- Closes the left side of a children's sink cabinet, keeping small hands from a water heater and mains wiring.
- The opening is 505.2 mm wide and 444.2 mm high, framed by metal bars on all four sides.
- Each bar has a groove facing the opening, 6.6 mm wide and 6 mm deep. The panel is slid down from above before the top bar goes on.
- Children lean and kick against it: 100 N.
- Wiped daily with disinfectant; temperature may rise 15 K above that at assembly.
- 500 a year.

Wet cloths rule out anything that swells at a cut edge, so the panel is solid HDPE. A 6 mm sheet slides in a 6.6 mm groove without rattling much, and a router cuts the plain rectangle.

The size follows from heat growth. At 0.15 mm per metre and kelvin, 514 mm grows 1.2 mm over 15 K. The panel is 514.2 x 454.7 mm: it stands on the lower groove's floor, with 1.5 mm free at the top and at each side.

It therefore reaches 4.5 mm into the side grooves. Pushed fully to one side, it still has 3 mm in the other. It needs no screws, as the top bar shuts it in. How far it bows under 100 N, and whether an edge can slip out, is to be tested.

CAD program (FreeCAD, mm):

```python
"""Left panel."""

import FreeCAD as App
import Part
from FreeCAD import Vector

BAR = 25.4
GROOVE_DEPTH = 6
DEPTH = 556
HEIGHT = 495
IN_Y = DEPTH / 2 - BAR
PANEL_T = 6
PANEL_PLAY = 1.5  # room in the grooves for tolerances and 15 K of warming
width = 2 * IN_Y
height = HEIGHT - 2 * BAR

panel_width = width + 2 * (GROOVE_DEPTH - PANEL_PLAY)
panel_height = height + 2 * GROOVE_DEPTH - PANEL_PLAY

result = Part.makeBox(
    panel_width,
    panel_height,
    PANEL_T,
    Vector(-panel_width / 2, -panel_height / 2 - PANEL_PLAY / 2, 0),
)
Part.show(result)
```
